Each end of a travelling bridge rides on a truck. This is the truck's floor, which joins guide blocks, drive and bridge.

Datum: top face, midway along the truck; x outward, y along the travel.

- Two guide blocks below, at x = -50, y = ±145, each with four M10 threads on 72 (x) × 52 (y) mm. Worst load on one: 13 kN.
- Drive unit on top at (25, 0): a 60 mm pinion passes down, four M8 screws hold it on 90 × 148 mm, and four M10 heads on a 100 mm circle protrude below it. Thrust 3.9 kN rated, 7.9 kN at peak.
- The bridge's upright wall stands on it from x = -155 to -135.
- Side cover at x = 105 on M6 screws at y = ±165; chain bracket there on M8 screws at y = -30 and 80.
- Seals meet the truck at y = ±210.
- M12 × 1 sensor at (-94, 0); grease lines at (-50, ±75) and (53, ±110).
- 120 a year.

The neighbours fix the outline at 260 × 420 mm; thickness and accuracy are left to settle. The blank is laser-cut from 25 mm S235. Once the truck is welded, the underside is faced to leave 20 mm, so weld distortion doesn't reach the guide blocks.

At the upright's face, half the plate's length carries one block: 13,000 × 85 / (210 × 20² / 6) = 79 N/mm², well inside S235.

The block holes are 13 mm for M10 screws, so the blocks can settle on their rail before they are tightened. A 66 mm opening lets the 60 mm pinion through with 3 mm all round, and 22 mm holes clear the drive's screw heads. The drive's own M8 holes are tapped through.

Cover and bracket screw into blind threads in the outer edge, at mid-thickness. The grease lines pass through 14 mm holes.

CAD program (CadQuery, mm):

```python
"""Truck plate."""

import math
import cadquery as cq

BOTH = (-1, 1)
SHEET = 2
HEAVY_T = 25
FACING = 5
SEAT_T = HEAVY_T - FACING
BLOCK_HOLES = (52, 72)
Y_RAIL_X, Y_PINION_X, Y_SWITCH_X, Y_BLOCK_Y = -50, 25, -94, 145
TRUCK_IN = -155
TRUCK_OUT = 105
TRUCK_HALF = 210
BLOCK_GREASE = (Y_RAIL_X, 75)
RACK_GREASE = (53, 110)
SWITCH_D = 12
BRACKET_T = 5
Y_CHAIN_END = 20
PITCH = {3: 0.5, 4: 0.7, 5: 0.8, 6: 1, 8: 1.25, 10: 1.5, 12: 1.75, 16: 2, 20: 2.5}
CLEARANCE = {3: 3.4, 4: 4.5, 5: 5.5, 6: 6.6, 8: 9, 10: 11, 12: 13.5, 16: 17.5, 20: 22}


def grid(a, b, x=0, y=0):
    return [(x + s * a / 2, y + t * b / 2) for s in BOTH for t in BOTH]


def tap_blind(d, length, seat):
    """The thread runs two pitches past the screw's tip, and the drill three more."""
    pitch = PITCH[d]
    core, floor = round(d - pitch, 1), length + 5 * pitch
    thread = length + 2 * pitch
    return (
        cq.Workplane("XY", origin=seat)
        .polyline([
            (0, 0),
            (0, d / 2),
            (-thread, d / 2),
            (-thread, core / 2),
            (-floor, core / 2),
            (-floor - 0.3 * core, 0),
        ])
        .close()
        .revolve(360, (0, 0), (1, 0))
    )


REDUCER_SCREWS = grid(100 / math.sqrt(2), 100 / math.sqrt(2), Y_PINION_X)
DRIVE_SCREWS = grid(90, 148, Y_PINION_X)
TRUCK_SCREWS = [p for s in BOTH for p in grid(BLOCK_HOLES[1], BLOCK_HOLES[0], Y_RAIL_X, s * Y_BLOCK_Y)]
TRUCK_SIDE_SCREWS = [(TRUCK_OUT + SHEET, s * 165, -SEAT_T / 2) for s in BOTH]
Y_BRACKET_SCREWS = [(TRUCK_OUT + SHEET + BRACKET_T, y, -SEAT_T / 2) for y in (Y_CHAIN_END - 50, Y_CHAIN_END + 60)]


def make_truck_plate():
    plate = (
        cq.Workplane("XY")
        .box(TRUCK_OUT - TRUCK_IN, 2 * TRUCK_HALF, SEAT_T, centered=(False, True, False))
        .translate((TRUCK_IN, 0, -SEAT_T))
    )
    # The openings and threads that take a drive cartridge
    plate = (
        plate.pushPoints([(Y_PINION_X, 0)]).hole(66)
        .pushPoints(REDUCER_SCREWS).hole(22)
        .pushPoints(DRIVE_SCREWS).hole(8)
    )
    # the blocks find their rails before these are tightened
    plate = plate.pushPoints(TRUCK_SCREWS).hole(CLEARANCE[10] + 2)
    plate = (
        plate.pushPoints([(x, s * y) for x, y in (BLOCK_GREASE, RACK_GREASE) for s in BOTH]).hole(14)
        .pushPoints([(Y_SWITCH_X, 0)]).hole(SWITCH_D)
    )
    for d, length, seats in ((6, 12, TRUCK_SIDE_SCREWS), (8, 20, Y_BRACKET_SCREWS)):
        for seat in seats:
            plate = plate.cut(tap_blind(d, length, seat))
    return plate


result = make_truck_plate()
```
